- Rides on a winch line at the end of a balanced arm, which swings when the line goes slack. Needed: 20 a year.
- Datum: inner face of the arm's left ear; the right ear is 255.2 mm away.
- Axle: 12.7 mm stainless, fixed in both ears.
- The 7 mm line crosses it anywhere from 105 to 197 mm and bends by about 5°.
- Line pull: up to 156 N; the arm must still respond at 7 N.
- The arm's counterweight allows the roller 0.4 kg.
- Water drips from the line; no grease.

Weight rules here, not strength. A 5° bend at 156 N presses the roller with only 14 N, but every gram at the arm's end has to be balanced. In acetal a plain tube of 38.1 mm outside and 13.5 mm bore weighs 0.36 kg; in steel it would weigh 2 kg. Acetal also runs wet on stainless steel without grease.

The line wanders over 92 mm, so I let the roller fill the space between the ears. They then hold it endways, with no collars or clips. At 252.4 mm it has 2.8 mm of end play, against about 1.5 mm of growth when warm and wet.

The bore is 0.8 mm larger than the axle, so dirt doesn't jam it. It is faced from rod and drilled from both ends, and 0.8 mm chamfers take off the sharp edges.

The model, in CadQuery:

```python
"""Slack roller. Z runs along its axis from its left end, which stands 1.4 mm from the left ear when the end play is shared evenly."""

import cadquery as cq

T_SHELL = 1.9
EDGE = 0.8  # chamfer of turned ends and bores
MOTOR_CHEEK_X = 99
RING_CHEEK_X = -166
SPAN = MOTOR_CHEEK_X - RING_CHEEK_X
ROLLER_D = 38.1
ROLLER_BORE = 13.5
ROLLER_PLAY = 1.4  # at each end: warm and wet, a long acetal roller grows by 1.5 in all
LEVER_PLAY = 1  # at each side of the arm, between its bush and the winch frame
BUSH = (16, 5, 22, 2)  # sleeve and its length, flange and its thickness
EAR_GAP = BUSH[3] + LEVER_PLAY
SWING_W = SPAN - 2 * EAR_GAP
AXLE_L = SWING_W - 2 * T_SHELL
SLACK_ROLLER_L = AXLE_L - 2 * ROLLER_PLAY
length = SLACK_ROLLER_L

result = (
    cq.Workplane("XY")
    .circle(ROLLER_D / 2)
    .circle(ROLLER_BORE / 2)
    .extrude(length)
    .edges("%CIRCLE")
    .chamfer(EDGE)
)
```
